One motor spreads three fingers of a robot hand, and this lever on the palm's flat back shares out its motion. From its pivot, a 2.95 mm steel pin whose head begins 4.8 mm off the palm, three links 18 mm long attach at (−30, 4.1), (−18.2, 9.5) and (29, 8.8) mm, on bushes that sit 4.5 mm off the palm, each held by a 2 mm thread-forming screw that enters the lever by 3.8 mm; two opposing 0.7 mm tendons run 1.9 mm off the palm toward the heel, toward points at (37.2, −66.5) and (41.5, −75), and each must pull at a radius of about 19.5 mm with 30 N, and for a second, to speed up, with as much as 45 N. It swings 11 degrees, past a fixed 8 mm bush at (6.4, 13.1) and the finger roots, which begin 10 mm above the pivot at x = −25 and about 15 mm above it at x = −5 and 39. Five a year, indoors.

Its torque is at most 45 × 19.5 = 878 N mm. A flat bar does the job, since everything acts nearly in one plane. It is 4.3 mm thick, which fills the height under the links less 0.2 mm of clearance, and 10.5 mm high beside the pivot. There the stress is 878 × 6 / (4.3 × 10.5²) = 11.1 MPa. Across the pivot's hole, which leaves 2.5 mm of the height above it and 5 mm below, the section modulus is 66 mm³ and the stress 878 / 66 = 13 MPa, which PLA stands.

The bar stays low in the middle, 4 mm above the pivot, to pass the fixed bush, and rises to a 7 mm wide seat at each link. As it swings, one side goes up and the other down, so it pushes one finger's link while it pulls the other two.

The tendons are tied at (−18.5, −9) and (21, −3). Each enters from below through a 1.4 mm hole and is knotted in a 2.6 mm cross hole. I print it solid in fine layers, on the face toward the palm, and ream the pivot to 3 mm. The hub stops 0.1 mm short of the pin's head.

The part in CadQuery (millimetres):

```python
"""Spread rocker. Pulls the ring and little yokes and pushes the index yoke"""

import math
import cadquery as cq

PILOT_2 = 1.7
LEAD_IN = 0.3
TENDON = 0.7
TENDON_WAY = 1.4
SPREAD_DROP = 10
ROCKER_PLAY = 0.1
LUG_X = -8
LUG_Z = -1.5
PIVOT_BORE = 3
KNUCKLE_Y = 9
FINGERS = {  # knuckle x, z
    "index": (32, 106),
    "ring": (-12, 106.5),
    "little": (-32, 101.5),
}
SPREAD_DRAWN = {"index": 1, "ring": -1.5, "little": -1}  # toward the thumb
HEEL_PIN_Z = 3
SPREAD_DOWEL = (28.3, 11.5)
THUMB_PIN_D = 3
LINK_L = 18
LINK_SLANT = {"index": 7, "ring": 16, "little": -10}
ROCKER_AT = (-7, 78)
ROCKER_EARS = {-1: (-18.5, -9), 1: (21, -3)}
ROCKER_Y = (0.2, 4.5)
ROCKER_BAR = (-6.5, 4)
ROCKER_BOSS = 7
ROCKER_HUB = 4.8
SPREAD_TENDON_Y = 1.9
HEEL_OVER = {"spread shut": 34.5}  # these turn on the heel pin


def knuckle_place(finger):
    """A yoke in the palm's frame, turned about its spread axis."""
    x, z = FINGERS[finger]
    return cq.Location((x, KNUCKLE_Y, z - SPREAD_DROP), (0, 1, 0), SPREAD_DRAWN[finger]) * cq.Location((0, 0, SPREAD_DROP))


def lug_place(finger):
    x, _, z = (knuckle_place(finger) * cq.Location((LUG_X, 0, LUG_Z))).toTuple()[0]
    return x, z


def link_foot(finger):
    """Where a finger's spread link ends on the rocker."""
    (x, z), slant = lug_place(finger), math.radians(LINK_SLANT[finger])
    return x - LINK_L * math.sin(slant), z - LINK_L * math.cos(slant)


def outline(corners):
    """A polygon; a corner is (u, v, its own radius)."""
    points = [(u, v) for u, v, _ in corners]
    shape = cq.Sketch().polygon(points + points[:1])
    for u, v, r in corners:
        shape = shape.reset().vertices(cq.selectors.NearestToPointSelector((u, v, 0))).fillet(r)
    return shape.reset()


PIN_WRAP = THUMB_PIN_D / 2 + TENDON / 2 + 0.05


def ear_way(hand):
    """From one of the rocker's ears toward the heel, along its tendon."""
    x, z = ROCKER_EARS[hand]
    turn_x, turn_z = (SPREAD_DOWEL[0] + PIN_WRAP, SPREAD_DOWEL[1]) if hand < 0 else (HEEL_OVER["spread shut"], HEEL_PIN_Z)
    return cq.Vector(turn_x - ROCKER_AT[0] - x, 0, turn_z - ROCKER_AT[1] - z).normalized()


little, ring, index = pins = [(x - ROCKER_AT[0], z - ROCKER_AT[1]) for x, z in map(link_foot, ("little", "ring", "index"))]
(low, high), r, (open_x, open_z) = ROCKER_BAR, ROCKER_BOSS / 2, ROCKER_EARS[-1]

profile = outline([
    (little[0] - r, little[1] + r, r - 0.1),
    (little[0] - r, little[1] - r - 1, r),
    (open_x - 3, open_z - 4.5, 4),
    (open_x + 4, open_z - 4.5, 3),
    (open_x + 6, low, 3),
    (index[0] + r, low - 1, 8),
    (index[0] + r, index[1] + r, r - 0.1),
    (index[0] - r, index[1] + r, r - 0.1),
    (index[0] - r, high, 3),
    (ring[0] + r, high, 3),
    (ring[0] + r, ring[1] + r, r - 0.1),
    (ring[0] - r, ring[1] + r, r - 0.1),
    (ring[0] - r, little[1] + 2, 2),
    (little[0] + r, little[1] + r, 2),
])
front = cq.Workplane("XZ", origin=(0, ROCKER_Y[0], 0))
rocker = front.placeSketch(profile).extrude(ROCKER_Y[0] - ROCKER_Y[1])
rocker = rocker.union(front.circle(ROCKER_BOSS / 2).extrude(-(ROCKER_HUB - ROCKER_Y[0] - ROCKER_PLAY)))

# the pivot bore and its lead-in
rocker = rocker.cut(cq.Workplane("XZ").circle(PIVOT_BORE / 2).extrude(-ROCKER_HUB))
lead_in = cq.Solid.makeCone(PIVOT_BORE / 2 + LEAD_IN, PIVOT_BORE / 2, LEAD_IN, cq.Vector(0, ROCKER_HUB, 0), cq.Vector(0, -1, 0))
rocker = rocker.cut(cq.Workplane(obj=lead_in))

rocker = rocker.cut(cq.Workplane("XZ").pushPoints(pins).circle(PILOT_2 / 2).extrude(-ROCKER_HUB))

for hand, (x, z) in ROCKER_EARS.items():  # each tendon enters from below and is knotted in the hole from front to back
    knot = cq.Workplane("XZ").center(x, z).circle(2.6 / 2).extrude(-ROCKER_HUB)
    way = cq.Workplane(cq.Plane(origin=(x, SPREAD_TENDON_Y, z), xDir=(0, 1, 0), normal=ear_way(hand))).circle(TENDON_WAY / 2).extrude(8)
    rocker = rocker.cut(knot).cut(way)

result = rocker
```
